Short cross wall for a vanity's upper drawer. The drawer's back is notched to pass the basin's waste; this wall closes the notch's front end and keeps its two side walls apart.

Datum: x from the back of the drawer front, z from the front's lower edge, y from the middle. The notch's side walls have their inner faces at y = ±52; they start at x = 175 and end at z = 115 on top. Each has two 6 mm holes, 8 mm deep, at x = 181, z = 55.5 and 99.5, for 6 x 30 beech dowels. The floor's upper face is at z = 40, and its cut-out begins at x = 187. The basin's outlet comes as near as x = 193 when the drawer is shut.

If the drawer is slammed, the contents may slide against the wall with up to 150 N. Its upper edge is in view, and there is steam. 5,000 a year.

The dowel line lies 6 mm behind the side walls' front ends, so a 12 mm board comes flush with those ends and with the floor's cut-out, and stays 6 mm clear of the basin's outlet. I use the same sort of board as a damp drawer needs anywhere: melamine-faced plywood.

It is 104 mm long and stands on the floor, 74.5 mm high plus 0.5 mm of tape on the upper edge.

The 150 N bends it by 150 x 104 / 8 / 1,790 mm³ = 1.1 MPa and puts under 40 N on each dowel. Glued dowels are therefore enough, and no screw head or cam shows in the drawer. Each dowel has 8 mm in the side wall and 22 mm here; I bore 24 mm, so that glue at the bottom can't hold the joint open.

The part in CadQuery (millimetres):

```python
"""Notch wall. x here is the brief's y, y is its z (up from the front's lower edge), and z is its x less 187, so the wall's rear face is on z = 0."""

import cadquery as cq

BAND = 0.5  # ABS edge band; sizes are as banded, and the boards are cut smaller by it
DOWEL_D = 6
DOWEL_OFF = 22
DOWEL_EDGE_DEEP = 24
BOX_T, BOX_Z, BOX_H = 12, 25, 90
FLOOR_T = 6
FLOOR_Z = 34
WALL_Z = FLOOR_Z + FLOOR_T  # the wall stands on the floor
WALL_H = BOX_Z + BOX_H - WALL_Z
NOTCH_W = 104
JOINT_Z = (WALL_Z + WALL_H / 2 - DOWEL_OFF, WALL_Z + WALL_H / 2 + DOWEL_OFF)  # heights of the dowels in the wall's ends


def end_holes(x, way):
    return (
        cq.Workplane("YZ", origin=(x, 0, -BOX_T / 2))
        .pushPoints([(z, 0) for z in JOINT_Z])
        .circle(DOWEL_D / 2)
        .extrude(-way * DOWEL_EDGE_DEEP)
    )


wall = (
    cq.Workplane("XY", origin=(0, WALL_Z, -BOX_T))
    .box(NOTCH_W, WALL_H - BAND, BOX_T, centered=(True, False, False))
    .cut(end_holes(NOTCH_W / 2, 1))
    .cut(end_holes(-NOTCH_W / 2, -1))
)

result = wall
```
